A suction cup has to hang below a pick robot's tool plate. Design the piece between them, with the air path inside.

z = 0 at the plate's underside, up positive.

- Plate: M14 × 1.5 thread from z = 3 to 18.5. Below it the hole is 14.8 mm wide down to z = 0, with room for a seal.
- Cup: seats at z = -64, with a G1/4 male thread 9.5 mm long.
- Air: 0.6 bar of vacuum, then a short blow-off. The path should be at least 5 mm wide.
- Sideways load: 40 N at the cup's lip, 102 mm below the plate.
- Screws with 10 mm heads stand below the plate on a 50 mm circle; leave room for their key.

It must unscrew for cleaning. 60 a year.

I turn it in one piece from 6061-T6 bar, since everything lies on one axis. The body is 32 mm in diameter and 64 mm long, and weighs about 0.13 kg. It leaves 4 mm to the screw heads, and its shoulder bears on the plate well outside the 14.8 mm hole, which resists tipping.

Above the shoulder comes a relief 11.6 mm across and 3 mm long, then the M14 × 1.5 thread. An O-ring of 11 × 2 mm sits in the relief and seals against the hole.

This relief is also the weakest section. With the 6 mm air bore through it, 40 N × 102 mm gives 29 MPa.

At the bottom a G1/4 thread 12 mm deep takes the cup. Two flats, 30 mm across and 12 mm high, let a spanner hold or turn the stem, and 8 mm of wall remains between flat and thread.

CAD program (CadQuery, mm):

```python
"""Cup stem."""

import math
import cadquery as cq

LEAD_IN = 0.5
AIR_BORE = 6
STEM_D, STEM_L, STEM_THREAD, STEM_THREAD_L, STEM_RELIEF, STEM_FLATS, STEM_FLAT_L = 32, 64, 14, 18, (11.6, 3), 30, 12
CUP_THREAD = 13.16
CUP_TAP = 12
CUP_DRILL = 11.8


def stepped_hole(*steps):
    """What a hole takes away, up from z = 0: (diameter, depth) for each step, and the drill's point."""
    profile, top = cq.Workplane("XZ").moveTo(0, 0), 0
    for d, depth in steps:
        profile = profile.lineTo(d / 2, top).lineTo(d / 2, depth)
        top = depth
    return profile.lineTo(0, top + drill_point(steps[-1][0])).close().revolve(360, (0, 0, 0), (0, 1, 0))


def drill_point(d):
    return d / 2 / math.tan(math.radians(70))


CUP_DRILL_DEEP = CUP_TAP + 5

stem = (
    cq.Workplane("XY", origin=(0, 0, -STEM_L))
    .circle(STEM_D / 2)
    .extrude(STEM_L)
    .faces("<Z").edges().chamfer(1)
    .faces(">Z").edges().chamfer(LEAD_IN)
    .faces(">Z").workplane(origin=(0, 0, 0))
    .circle(STEM_RELIEF[0] / 2)
    .extrude(STEM_RELIEF[1])
    .faces(">Z").workplane(origin=(0, 0, 0))
    .circle(STEM_THREAD / 2)
    .extrude(STEM_THREAD_L - STEM_RELIEF[1])
    .faces(">Z").edges().chamfer(1.2)
    .faces(">Z").workplane(origin=(0, 0, 0))
    .hole(AIR_BORE)
)

# port for the cup, G1/4
port = stepped_hole((CUP_THREAD, CUP_TAP), (CUP_DRILL, CUP_DRILL_DEEP)).translate((0, 0, -STEM_L))

# spanner flats
flats = (
    cq.Workplane("XY", origin=(0, 0, -STEM_L))
    .pushPoints([(0, s * (STEM_FLATS + STEM_D) / 2) for s in (-1, 1)])
    .rect(STEM_D, STEM_D)
    .extrude(STEM_FLAT_L)
)

result = stem.cut(port).cut(flats)
```
